- Closes one end of a stack of bristle segments on a square brush core, and keeps a foam ring squeezed from 8 to 6 mm so that the stack can't rattle.
- The segments' cores and the foam ring are 64 mm across.
- It lies on a hub 40 mm square, tapped M4 at two opposite corners, 12 mm out and 12 mm up from the axis, 8 mm deep.
- A 20 mm shaft collar passes through its middle.
- 11 mm beyond the hub's face a fixed bearing housing begins; nothing on the disc may touch it.
- Must come off with a hex key when bristles are changed.
- Turns at 300 rpm, wet. 600 a year.

This is a flat ring, so it is laser-cut from 4 mm 5052 sheet, tumbled to take the edges off for the hands that change the bristles, and anodised against the water.

The outside is 64 mm, the same as the foam ring, so the foam is pressed over its full face and nothing stands out into the bristles. The 20.3 mm bore centres the disc on the shaft's collar, which leaves the two 4.5 mm screw holes free to have play. M4 × 10 screws then reach 6 mm into the hub.

Disc and screw heads together take 6.2 mm of the 11 mm to the housing, so 4.8 mm stays free.

CAD program (CadQuery, mm):

```python
"""Brush disc. Bright ring at each end of the brush; it comes off for a change of segments."""

import cadquery as cq

SIDES = (1, -1)  # left, right; also front, rear
PILOT = 0.3  # play of a spigot or panel fitting in a laser-cut hole
CLEAR = {3: 3.4, 4: 4.5, 5: 5.5, 6: 6.6, 8: 9}
SEGMENT_CORE = 64
HUB_SCREWS = [(s * 12, s * 12) for s in SIDES]
DISC_T = 4
STUB_COLLAR = 20

result = (
    cq.Workplane("XY")
    .circle(SEGMENT_CORE / 2)
    .circle((STUB_COLLAR + PILOT) / 2)
    .pushPoints(HUB_SCREWS)
    .circle(CLEAR[4] / 2)
    .extrude(DISC_T)
)
```
